Design the right one of two hooks that reach under a table top and keep a hanging ball robot from tipping off.

Datum: the upper end of the hook's upright part, on its axis; z up, y toward the robot, x outward.

- It is held against a flat steel bracket 6 mm behind the axis, by two M4 screws along y at z -12 and -31.
- At x 24, y -159 it carries a rubber foot on an M6 × 25 bolt, pointing up. Screwed home, the foot stands 9 mm above the hook's end.
- The playing surface lies at z +2. Tops are 12 to 25 mm thick, and the foot must reach the underside of all of them.
- A table apron may hang down to z -78, between y -9 and -110.
- Load: 100 N downward on the foot.
- Indoor use, handled often; 4,000 a year.

A bent tube makes this path in one piece, with no welds. I choose S355 tube, 12 mm outside with a 3.5 mm wall, powder coated.

The wall comes from the foot. It leaves a 5 mm bore, the tapping size for M6, so the thread is cut straight into the tube, 26 mm deep. The end stands at z -32: with a 25 mm top the foot is screwed home. For a 12 mm top it comes out 13 mm and keeps 10.5 mm of thread.

The tube's axis begins to turn forward at z -88 and sinks to about -125, so it passes under the apron. Its bends have a 24 mm radius.

The bending moment is 100 N × 159 mm = 15.9 N m. It is worst at the lower screw hole, which cuts the most stressed fibres and leaves a modulus of about 75 mm³. That gives 212 MPa, against a yield of 355.

The part in CadQuery (millimetres):

```python
"""Right hook."""

import cadquery as cq

M4_CLEAR = 4.5
RIM_ROWS = (159, 178)
HOOK_D, HOOK_WALL, HOOK_BEND = 12, 3.5, 24
HOOK_TOP = 190
HOOK_SPLAY, HOOK_REACH = 24, 159
HOOK_KNEE, HOOK_HEEL, HOOK_END = 80, 62, 158
TIP_BOLT = (6, 25, 10, 4)
TIP_THREAD = 26


def hook_path(side):
    x = side * HOOK_SPLAY
    return [
        cq.Vector(0, 0, 0),
        cq.Vector(0, 0, HOOK_KNEE - HOOK_TOP),
        cq.Vector(x, -HOOK_REACH, HOOK_HEEL - HOOK_TOP),
        cq.Vector(x, -HOOK_REACH, HOOK_END - HOOK_TOP),
    ]


path = cq.Wire.makePolygon(hook_path(1)).fillet(HOOK_BEND)
tube = (
    cq.Workplane("XY")
    .circle(HOOK_D / 2)
    .circle(HOOK_D / 2 - HOOK_WALL)
    .sweep(path)
)

rim_holes = (
    cq.Workplane("ZX")
    .pushPoints([(z - HOOK_TOP, 0) for z in RIM_ROWS])
    .circle(M4_CLEAR / 2)
    .extrude(HOOK_D, both=True)
)
tip_hole = (
    cq.Workplane("XY", origin=(HOOK_SPLAY, -HOOK_REACH, HOOK_END - HOOK_TOP))
    .circle(TIP_BOLT[0] / 2)
    .extrude(-TIP_THREAD)
)

result = tube.cut(rim_holes).cut(tip_hole)
```
